Front half of an actuator's gearbox. It passes the screw's thrust to the rear half: 750 N both ways, 2,500 N in a jam. Datum: screw axis and seam, y toward the motor, z rearward; mm.

- Thrust bearing: 22 x 11, z -14.1 to -3.1.
- Tube: bore 25.2, channel 20 wide to y -20.5, end at z -6.8, ST2.9 screws at 48, 132, 210, 330° on a 31 circle.
- Motor: 38 across at (0, 36), face at z -7.2, pilot 13, M3 screws at x ±12.5, tabs at (±6.5, 45).
- Gear pins: 3 mm, at (6.76, 24.90) and (-5.70, 16.55); shims seat at z 0 and 3.5.
- Rear half: 40 x 77 outline, seats at z 0.8, M4 at (±16, -17), M3 at (0, 51).
- Wire guard: 2.5 pegs at (±9.3, 40.9).
- Switch carrier: 2.2 screw at (5.5, -15.4); 6 x 4.2 socket passes beside.

Outdoors, IP65. 30,000 a year.

At 30,000 a year, a die casting in A380 gives the ribs, bosses and slots directly. Bearing seat, motor pilot, pin holes and the rear half's lands are then cut in one set-up, because the gear centres depend on them.

The bearing sits in a 24.9 mm boss that also pilots the tube's bore. Push goes into a circlip, pull into a shoulder. The pull must reach the M3 screw 51 mm away, so the 4 mm floor carries two ribs and two beams along the rim. I estimate 150 MPa in a jam, against a yield of 160; that needs a test.

Tube and motor stand on lands 0.8 and 1.2 mm high. Their gaskets lie round these lands, so the screws tighten on metal and the squeeze stays fixed. Three more lands, 0.8 mm high, do the same for the rear half. The M3 hole is blind, since it lies behind the motor's gasket.

The model, in FreeCAD:

```python
"""Gearbox base."""

import math
import FreeCAD as App
import Part
from FreeCAD import Vector

AXIS_HEIGHT = 21
MOTOR_OFFSET = 36
GASKET_GAP = 0.8
GASKET_WEB = 2.4
GASKET_PLAY = 0.1  # round the lands that locate a gasket and set its squeeze
CAST_DRAFT = 1.5
CORE_DRAFT = 3
SHALLOW_DRAFT = 5
CAST_FILLET = 0.5
LEAD_IN, TAP_CHAMFER = 0.3, 0.1
DRILL_POINT = 140


def polar(radius, angle, centre=(0, 0)):
    return (centre[0] + radius * math.cos(math.radians(angle)), centre[1] + radius * math.sin(math.radians(angle)))


def slope(angle):
    return math.tan(math.radians(angle))


def both_sides(*points):
    return [(side * x, y) for x, y in points for side in (1, -1)]


def bearing_to(a, b):
    return math.degrees(math.atan2(b[1] - a[1], b[0] - a[0]))


MOTOR_AXIS = (0, MOTOR_OFFSET)
BOX_W = 40
BOX_CORNER_R = 3
BASE_T = 6
FLOOR_AT, DECK_AT = -2, -0.3  # the base's floor, and the top of its ribs and bearing pad
BEAM_X, BEAM_FROM, BEAM_TO = 13.8, -5, 34
BASE_RIB_X, BASE_RIB_W, BASE_RIB_TO = 5, 3.8, 29
COVER_AT = GASKET_GAP
CORNER_INSET = 4
CORNER_SCREWS = both_sides((BOX_W / 2 - CORNER_INSET, CORNER_INSET - AXIS_HEIGHT))
TOP_SCREW = (0, MOTOR_OFFSET + 15)
M3 = 3
M3_CLEAR = 3.4
M4 = 4
TOP_THREAD_L, TOP_CORE_D = 4.3, 2.5  # blind, since it lies behind the motor's gasket
CORNER_LAND_R, TOP_LAND_R = 3.8, 3  # the cover is screwed down on three lands of the base
LAND_WEB = 1.7  # the gasket's bed round each land
SCREW_LANDS = [*((place, CORNER_LAND_R) for place in CORNER_SCREWS), (TOP_SCREW, TOP_LAND_R)]
SEAT_L, SEAT_WALL, SEAT_CORNER_R = 12, 2, 3
SEAT_OUTLINE = [(12.2, -20.7), (14.3, -15.5), (19, -9), (16.4, 16.6)]  # one cheek, from its foot to its shoulder
LEAD_SLOT, LEAD_SLOT_L, LEAD_SLOT_W = (-4.4, -15.4), 8, 4.8  # passes the finished loom with its socket
TUBE_R = 14.2
TUBE_AT = -BASE_T - GASKET_GAP
PORT_CIRCLE_R, PORT_ANGLES = 15.5, (48, 132, 210, 330)
PORTS = [polar(PORT_CIRCLE_R, a) for a in PORT_ANGLES]
TAPPING_CLEAR = 3.2
CHANNEL_DEPTH, CHANNEL_W, CHANNEL_FLARE = 20.5, 20, 17
TUBE_SEAL_W, TUBE_LAND_Y = 1.2, -9.8  # each end of the tube seals along its outer edge
MAIN_BEARING = (8, 22, 11)
CIRCLIP_GROOVE_D = 23
CIRCLIP_GROOVE_W = 1.1
MAIN_BEARING_AT = FLOOR_AT - CIRCLIP_GROOVE_W - MAIN_BEARING[2]
BOSS_D, BOSS_AT, SHOULDER_D, PAD_D = 24.9, -15.8, 18, 24.8
BUSH_SCREW_CLEAR = 2.4
STAGES = [(0.5, 13, 39, 0.4), (0.6, 13, 37, 0.4), (0.7, 12, 38, 0.4)]
CENTRES = [m * (pinion + wheel) / 2 for m, pinion, wheel, _ in STAGES]
SECOND_AXIS = polar(CENTRES[2], 109)
_span = math.dist(SECOND_AXIS, MOTOR_AXIS)
_swing = math.degrees(math.acos((CENTRES[1] ** 2 + _span**2 - CENTRES[0] ** 2) / (2 * CENTRES[1] * _span)))
FIRST_AXIS = polar(CENTRES[1], bearing_to(SECOND_AXIS, MOTOR_AXIS) - _swing, SECOND_AXIS)
GEAR_PIN_D = 3
GEAR_PIN_AT = -3.4
GEAR_PIN_PRESS = 0.02
PIN_BOSS_D = 6.8
PIN_DRILL_D = 2.8
PIN_DRILL_PAST = 0.6
SHIM_T = 0.5
LAYER_GAP = 0.8
FIRST_WHEEL_W = 2.7
FIRST_AT = SHIM_T
SECOND_AT = FIRST_AT + FIRST_WHEEL_W + LAYER_GAP
GEAR_PINS = [(FIRST_AXIS, FIRST_AT), (SECOND_AXIS, SECOND_AT)]
MOTOR_GASKET_GAP = 1.2
MOTOR_GASKET_BORE = 32
MOTOR_LAND_D = MOTOR_GASKET_BORE - 2 * GASKET_PLAY  # the motor is screwed down on this land, which centres its gasket and sets its squeeze
MOTOR_AT = -BASE_T - MOTOR_GASKET_GAP
PILOT_D = 13
MOTOR_SCREWS = both_sides((12.5, 0))
MOTOR_HOLES = [(x, y + MOTOR_OFFSET) for x, y in MOTOR_SCREWS]
TAB_X = 6.5
TAB_Y = 9
TAB_W = 2.8
WIDE_TAB_W = 4.8
TAB_T = 0.5
TAB_ROOM = 1.4
TABS = [((-TAB_X, TAB_Y), TAB_W), ((TAB_X, TAB_Y), WIDE_TAB_W)]
CARRIER_SCREW = (5.5, -15.4)
GUARD_LEGS = both_sides((9.3, 40.9))
GUARD_PEG_D = 2.5


# An outline is the list of its arcs (x, y, radius), counterclockwise, joined by
# their common tangents. A hollow arc has a negative radius.


def leg(hypotenuse, other):
    return math.sqrt(hypotenuse**2 - other**2)


def rounded(points, r):
    """The outline of a polygon with all its corners rounded."""
    arcs = []
    for i, corner in enumerate(points):
        came = bearing_to(points[i - 1], corner)
        goes = bearing_to(corner, points[(i + 1) % len(points)])
        turn = (goes - came + 180) % 360 - 180
        side = math.copysign(r, turn)
        arcs.append((*polar(side / math.cos(math.radians(turn / 2)), came + turn / 2 + 90, corner), side))
    return arcs


def symmetric(right, top):
    """An outline from its right half, going up, and the arc at its top."""
    return [*right, top, *((-x, y, r) for x, y, r in right[::-1])]


def drafted(outline, start, end, angle):
    """The outline extruded from one station to another; it narrows by the draft angle."""
    inset = abs(end - start) * slope(angle)
    following = outline[1:] + outline[:1]
    normals = []  # of the tangent from each arc to the next
    for (x1, y1, r1), (x2, y2, r2) in zip(outline, following):
        square = (x2 - x1) ** 2 + (y2 - y1) ** 2 - (r1 - r2) ** 2
        length = math.sqrt(square) if square > 1e-10 else 0
        normals.append(math.atan2(y2 - y1, x2 - x1) - math.atan2(length, r1 - r2))

    def spot(arc, normal, z, inset=0):
        x, y, r = arc
        return Vector(x + (r - inset) * math.cos(normal), y + (r - inset) * math.sin(normal), z)

    def slant(arc, normal):
        return Part.makeLine(spot(arc, normal, start), spot(arc, normal, end, inset))

    sides = []
    for i, arc in enumerate(outline):
        x, y, r = arc
        a, b = (normals[i - 1], normals[i]) if r > 0 else (normals[i], normals[i - 1])
        sweep = math.degrees((b - a) % (2 * math.pi))
        sides.append(slant(arc, a).revolve(Vector(x, y, 0), Vector(0, 0, 1), sweep))
        run = spot(following[i], normals[i], start) - spot(arc, normals[i], start)
        if run.Length > 1e-5:
            sides.append(slant(arc, normals[i]).extrude(run))
    ends = []
    for z in (start, end):
        edges = [e for side in sides for e in side.Edges if abs(e.CenterOfMass.z - z) < 1e-6]
        ends.append(Part.Face(Part.Wire(edges)))
    return Part.makeSolid(Part.Shell(sides + ends))


def round_body(points, at=(0, 0)):
    """A bore or boss of that half section through (radius, z), standing at a place."""
    section = Part.Face(Part.makePolygon([Vector(r, 0, z) for r, z in [*points, points[0]]]))
    return section.revolve(Vector(0, 0, 0), Vector(0, 0, 1), 360).translated(Vector(at[0], at[1], 0))


def cone(d, start, end, draft, at=(0, 0)):
    """A boss or core pin, d across at its root, that narrows by its draft."""
    return round_body([(0, start), (d / 2, start), (d / 2 - abs(end - start) * slope(draft), end), (0, end)], at)


def seat(d, mouth, floor, at=(0, 0), lead_in=LEAD_IN):
    """A bore with a lead-in chamfer at its mouth."""
    way = math.copysign(1, floor - mouth)
    return round_body([(0, mouth), (d / 2 + lead_in, mouth), (d / 2, mouth + way * lead_in), (d / 2, floor), (0, floor)], at)


def blind_hole(d, mouth, floor, at, drill_d=PIN_DRILL_D, lead_in=LEAD_IN):
    """A blind reamed or tapped hole, with what the drill leaves under it."""
    way = math.copysign(1, floor - mouth)
    drilled = floor + way * PIN_DRILL_PAST
    point = drilled + way * drill_d / 2 / slope(DRILL_POINT / 2)
    return round_body([(0, mouth), (d / 2 + lead_in, mouth), (d / 2, mouth + way * lead_in), (d / 2, floor), (drill_d / 2, floor), (drill_d / 2, drilled), (0, point)], at)


def box_outline():
    """The gearbox seen along the rod"""
    corner = (BOX_W / 2 - BOX_CORNER_R, BOX_CORNER_R - AXIS_HEIGHT, BOX_CORNER_R)
    return symmetric([corner], (0, MOTOR_OFFSET, BOX_W / 2))


def channel_corners(inset, top):
    """The switch channel's flared section, inset from the tube's outside, up to a height."""
    floor = inset - CHANNEL_DEPTH
    half = lambda y: CHANNEL_W / 2 + (y + CHANNEL_DEPTH) * slope(CHANNEL_FLARE) - inset / math.cos(math.radians(CHANNEL_FLARE))
    return [(-half(floor), floor), (half(floor), floor), (half(top), top), (-half(top), top)]


def tube_land():
    """The land that the tube's end stands on, and that its gasket is slipped over"""
    r, fillet = TUBE_R - TUBE_SEAL_W, 0.8
    corners = rounded(channel_corners(TUBE_SEAL_W, TUBE_LAND_Y), 0.6)
    y = TUBE_LAND_Y + fillet
    return symmetric([corners[1], corners[2], (leg(r + fillet, y), y, -fillet)], (0, 0, r))


BASE_HOLES = [(TAPPING_CLEAR, PORTS, -BASE_T), (M3_CLEAR, MOTOR_HOLES, MOTOR_AT), (GUARD_PEG_D, GUARD_LEGS, MOTOR_AT), (BUSH_SCREW_CLEAR, [CARRIER_SCREW], TUBE_AT)]


def seat_wall():
    """The wall that the tube's end stands in, open underneath."""
    foot_y = SEAT_OUTLINE[0][1]
    cheek = [(SEAT_OUTLINE[0][0] - 2, foot_y - 5), *SEAT_OUTLINE[1:]]
    outside = rounded([*cheek, *((-x, y) for x, y in cheek[::-1])], SEAT_CORNER_R)
    inside = [(x, y, r - SEAT_WALL) for x, y, r in outside]
    start, end = -BASE_T, -BASE_T - SEAT_L
    wall = drafted(outside, start, end, CAST_DRAFT).cut(drafted(inside, start, end, -CAST_DRAFT))
    below = [(foot_y, start), (foot_y + SEAT_L * slope(CAST_DRAFT), end), (foot_y - 10, end), (foot_y - 10, start), (foot_y, start)]
    opening = Part.Face(Part.makePolygon([Vector(-BOX_W / 2, y, z) for y, z in below]))
    return wall.cut(opening.extrude(Vector(BOX_W, 0, 0)))


def base_opening():
    """The inside of the base's rim, between its beams and less the three screw bosses"""
    r, fillet = BOX_W / 2 - GASKET_WEB, 1.4
    corner_r, top_r, beam_r = CORNER_LAND_R + LAND_WEB, TOP_LAND_R + LAND_WEB, 6
    screw_x, screw_y = CORNER_SCREWS[0]
    beam_x = BEAM_X + beam_r
    rise = leg(beam_r + fillet, beam_x - r + fillet)
    right = [
        (screw_x - corner_r - fillet, GASKET_WEB - AXIS_HEIGHT + fillet, fillet),
        (screw_x, screw_y, -corner_r),
        (r - fillet, screw_y + corner_r + fillet, fillet),
        (r - fillet, BEAM_FROM + beam_r - rise, fillet),
        (beam_x, BEAM_FROM + beam_r, -beam_r),
        (beam_x, BEAM_TO - beam_r, -beam_r),
        (r - fillet, BEAM_TO - beam_r + rise, fillet),
        (0, MOTOR_OFFSET, r),
        (top_r + fillet, MOTOR_OFFSET + leg(r - fillet, top_r + fillet), fillet),
    ]
    return symmetric(right, (*TOP_SCREW, -top_r))


def base_deck():
    """The bearing pad and the two ribs that run from it"""
    pad, end_r, fillet = (0, 0, PAD_D / 2), BASE_RIB_W / 2, 0.8
    outer, inner = BASE_RIB_X + end_r + fillet, BASE_RIB_X - end_r - fillet
    right = [
        (outer, leg(PAD_D / 2 + fillet, outer), -fillet),
        (BASE_RIB_X, BASE_RIB_TO - end_r, end_r),
        (inner, leg(PAD_D / 2 + fillet, inner), -fillet),
    ]
    return [*symmetric(right, pad), pad]


def base_pocket():
    """The shallow room of the base, round its pad, ribs and bosses, with the tabs' slots through its floor"""
    room = drafted(base_opening(), 0, FLOOR_AT, SHALLOW_DRAFT)
    room = room.cut(drafted(base_deck(), FLOOR_AT, DECK_AT, SHALLOW_DRAFT))
    # The second boss stands above the rim, and the room rises round it
    room = room.fuse(cone(2 * PIN_BOSS_D, 0, SECOND_AT - SHIM_T, 0, SECOND_AXIS))
    for axis, gear_from in GEAR_PINS:
        room = room.cut(cone(PIN_BOSS_D, FLOOR_AT, gear_from - SHIM_T, CORE_DRAFT, axis))
    room = room.makeFillet(CAST_FILLET, [e for e in room.Edges if e.CenterOfMass.z < FLOOR_AT + 0.001])
    for (x, y), width in TABS:
        r = TAB_T / 2 + TAB_ROOM
        half = width / 2 + TAB_ROOM - r
        slot = [(x - half, y + MOTOR_OFFSET, r), (x + half, y + MOTOR_OFFSET, r)]
        room = room.fuse(drafted(slot, FLOOR_AT, MOTOR_AT, SHALLOW_DRAFT))
    return room


def make_gearbox_base():
    base = drafted(box_outline(), 0, -BASE_T, CAST_DRAFT)
    base = base.fuse(seat_wall())
    front = [f for f in base.Faces if abs(f.CenterOfMass.z + BASE_T) < 0.1][0]
    inner_wires = [w for w in front.Wires if not w.isSame(front.OuterWire)]
    base = base.makeFillet(CAST_FILLET, [e for wire in inner_wires for e in wire.Edges if e.CenterOfMass.y > SEAT_OUTLINE[0][1] + 0.1])
    # Tube and motor stand on lands inside their gaskets, and the bearing boss pilots the tube's bore
    base = base.fuse(drafted(tube_land(), -BASE_T, TUBE_AT, CORE_DRAFT))
    base = base.fuse(cone(MOTOR_LAND_D, -BASE_T, MOTOR_AT, CORE_DRAFT, MOTOR_AXIS))
    base = base.fuse(round_body([(0, TUBE_AT), (BOSS_D / 2, TUBE_AT), (BOSS_D / 2 - 0.25, BOSS_AT + 0.5), (BOSS_D / 2 - 0.75, BOSS_AT), (0, BOSS_AT)]))
    base = base.fuse(cone(PIN_BOSS_D, 0, SECOND_AT - SHIM_T, 0, SECOND_AXIS))
    base = base.cut(base_pocket())
    for place, r in SCREW_LANDS:
        base = base.fuse(cone(2 * r, 0, COVER_AT, 0, place))
    base = base.removeSplitter()
    x, y = LEAD_SLOT
    half_l, half_w = LEAD_SLOT_L / 2, LEAD_SLOT_W / 2
    lead_slot = rounded([(x - half_l, y - half_w), (x + half_l, y - half_w), (x + half_l, y + half_w), (x - half_l, y + half_w)], 1.2)
    base = base.cut(drafted(lead_slot, FLOOR_AT, TUBE_AT, -SHALLOW_DRAFT))
    # Bearing seat 22 H7, circlip groove and motor pilot
    base = base.cut(seat(MAIN_BEARING[1], DECK_AT, MAIN_BEARING_AT))
    base = base.cut(cone(SHOULDER_D, MAIN_BEARING_AT, BOSS_AT, SHALLOW_DRAFT))
    base = base.cut(cone(CIRCLIP_GROOVE_D, FLOOR_AT - CIRCLIP_GROOVE_W, FLOOR_AT, 0))
    base = base.cut(cone(PILOT_D, FLOOR_AT, MOTOR_AT, 0, MOTOR_AXIS))
    for axis, gear_from in GEAR_PINS:
        base = base.cut(blind_hole(GEAR_PIN_D - GEAR_PIN_PRESS, gear_from - SHIM_T, GEAR_PIN_AT, axis))
    for d, places, end in BASE_HOLES:
        for x, y in places:
            base = base.cut(Part.makeCylinder(d / 2, FLOOR_AT - end, Vector(x, y, end)))
    for place in CORNER_SCREWS:
        base = base.cut(seat(M4, COVER_AT, -BASE_T, place, TAP_CHAMFER))
    return base.cut(blind_hole(M3, COVER_AT, -TOP_THREAD_L, TOP_SCREW, TOP_CORE_D, TAP_CHAMFER))


result = make_gearbox_base()
Part.show(result)
```
